- Covers a satellite receiver on top of an aircraft's canopy. The receiver must see the sky through it.
- Datum: centre of a flat round seat, 80 mm across, on the canopy.
- Receiver on the seat, centred: 56 mm across, 6 high. Its lead goes down through a hole at (0, −32).
- A foam ring lies on the seat: 80 mm outside, 74 inside, 3 thick. It should end up 2 thick.
- Three 2.2 mm thread-cutting screws come up through the seat at 34 mm radius, at (0, 34) and (±29.4, −17). They stand 5.3 mm above it.
- Rain, sun and propeller wash; no other load.
- 100 a year.

Metal or carbon would block the receiver, so this is a plastic piece, and at this number PA12 printed from powder needs no mould.

It is a shallow lid, 80 mm across, with a 2 mm wall and roof. The inside of the roof is 7 mm above the seat, which leaves 1 mm over the receiver. The top edge is rounded by 2.5 mm.

The screws come from below, so the roof has no holes to leak. Each cuts its thread in a 9 mm boss with a 1.7 mm pilot. The bosses run into the rim, and pass the receiver by 1.5 mm.

Under each boss a 5 mm foot reaches 2 mm below the rim. The feet land on the seat inside the foam ring, so the ring is always squeezed by a third, however hard the screws are turned.

CAD program (build123d, mm):

```python
"""Cap."""

import math
from collections import namedtuple
from build123d import *

RIM_GAP = 2
CANOPY_WALL = 2
CAP_D = 80
CAP_H = 9
CAP_SCREW_R = 34
PITCH = {2: 0.4, 2.5: 0.45, 3: 0.5, 4: 0.7, 5: 0.8, 6: 1}
PILOT = {2.2: 1.7, 2.9: 2.3}             # for screws that cut their thread in nylon
Z = Vector(0, 0, 1)
BASE = (Align.CENTER, Align.CENTER, Align.MIN)
Bore = namedtuple("Bore", "at along d depth kind", defaults=("drill",))  # kind: drill, flat, ream, tap, blind tap


def spot(at, toward=Z):
    """A place whose z points along toward."""
    return Location(Plane(origin=at, z_dir=toward))


def ring(circle, count=4, start=45):
    turns = [math.radians(start + k * 360 / count) for k in range(count)]
    return [(circle / 2 * math.cos(t), circle / 2 * math.sin(t)) for t in turns]


def rod(at, along, d, length, mode=Mode.ADD):
    with Locations(spot(at, along)):
        Cylinder(d / 2, length, align=BASE, mode=mode)


def drill(bores):
    """Threads stand at their major diameter; a blind one has three pitches of core hole under it."""
    for b in bores:
        rod(b.at, b.along, b.d, b.depth, Mode.SUBTRACT)
        if b.kind == "blind tap":
            rod(b.at, b.along, b.d - PITCH[b.d], b.depth + 3 * PITCH[b.d], Mode.SUBTRACT)


CAP_SCREWS = ring(2 * CAP_SCREW_R, 3, 90)

with BuildPart() as part:
    rod((0, 0, RIM_GAP), Z, CAP_D, CAP_H - RIM_GAP)
    fillet(part.edges().sort_by(Axis.Z)[-1], 2.5)
    rod((0, 0, 0), Z, CAP_D - 2 * CANOPY_WALL, CAP_H - CANOPY_WALL, Mode.SUBTRACT)
    for x, y in CAP_SCREWS:
        rod((x, y, RIM_GAP), Z, 9, CAP_H - CANOPY_WALL - RIM_GAP)
        rod((x, y, 0), Z, 5, RIM_GAP)  # feet, which limit the gasket's squeeze
    drill([Bore((x, y, 0), Z, PILOT[2.2], CAP_H - CANOPY_WALL) for x, y in CAP_SCREWS])

result = part.part
```
